Carries the drive from a cart's central gearmotor out to a chain at its side.

- Positions along the shaft are from the cart's centre line.
- Inner end: a clutch with a gear coupling, bore 50 with keyway 14 wide, reaching to 310. The gearbox's own shaft fills the bore up to 225.
- Support: one bearing, bore 50, centred at 1,380, locked by set screws.
- Outer end: a sprocket, bore 50, keyway 14, from 1,433 to 1,475, its chain at 1,467.
- A cover's inner face stands at 1,497.
- The clutch slips at 450 Nm, when the chain pulls 7.9 kN sideways.
- 27 rpm, both ways, with frequent starts.

Every bore is 50 mm, so the shaft can stay one diameter. That allows drawn bright C45 bar, h9, sawn to length, with no turning at all.

It runs from 235 to 1,483, 1,248 long. That leaves 10 mm to the gearbox's shaft and 14 mm to the cover.

The worst bending is at the bearing, 87 mm from the chain: 7.9 kN × 87 mm = 687 Nm, or 56 N/mm². The 450 Nm of torque adds 18 N/mm² of shear. Both are low for C45, even with many reversals.

Each end has a round-ended keyseat, 14 wide, 5.5 deep and 50 long, milled on the same side. The inner one lies from 250 to 300, inside the clutch. The outer one lies from 1,428 to 1,478, so the key reaches past both faces of the sprocket, and it stays well away from the section at the bearing. Between its round ends the key bears on 36 of the sprocket's 42 mm. At 450 Nm that is 18 kN on 36 × 3.5 mm, or 143 N/mm², which C45 bears. The bar is only oiled, as paint would spoil the fits.

The model, in CadQuery:

```python
"""Line shaft."""

import cadquery as cq

TOOTH_W = 16
SINGLE_HUB = 26
ROW_GAP = 43  # a connecting link's clip, 5.4 at most, passes between two chains
SINGLE_W = SINGLE_HUB + TOOTH_W
CHAIN_X = [1381 + k * ROW_GAP for k in range(3)]
SHAFT_D = 50
BLOCK_X = 1300
BLOCK_GAP = 36
TUBE_OUT = BLOCK_X - BLOCK_GAP
SINGLE_AT = CHAIN_X[2] + TOOTH_W / 2 - SINGLE_W - TUBE_OUT
LONG_END = SINGLE_AT + SINGLE_W + 8
KEY = (14, 9, 5.5, 3.8)
LONG_KEY = 50
KEY_END = 5
OUTPUT_HALF = 225
LINE_FROM = OUTPUT_HALF + 10
LINE_TO = TUBE_OUT + LONG_END
LINE_KEYS = [(LINE_FROM + 15 + LONG_KEY / 2, LONG_KEY), (LINE_TO - KEY_END - LONG_KEY / 2, LONG_KEY)]


def keyseat(d, key, middle, length):
    """A round-ended seat on the +x side of a shaft along z."""
    plane = cq.Plane(origin=(d / 2 - key[2], 0, middle), xDir=(0, 0, 1), normal=(1, 0, 0))
    return cq.Workplane(plane).slot2D(length, key[0]).extrude(key[1])


shaft = cq.Workplane("XY", origin=(0, 0, LINE_FROM)).circle(SHAFT_D / 2).extrude(LINE_TO - LINE_FROM)
for middle, length in LINE_KEYS:
    shaft = shaft.cut(keyseat(SHAFT_D, KEY, middle, length))

result = shaft
```
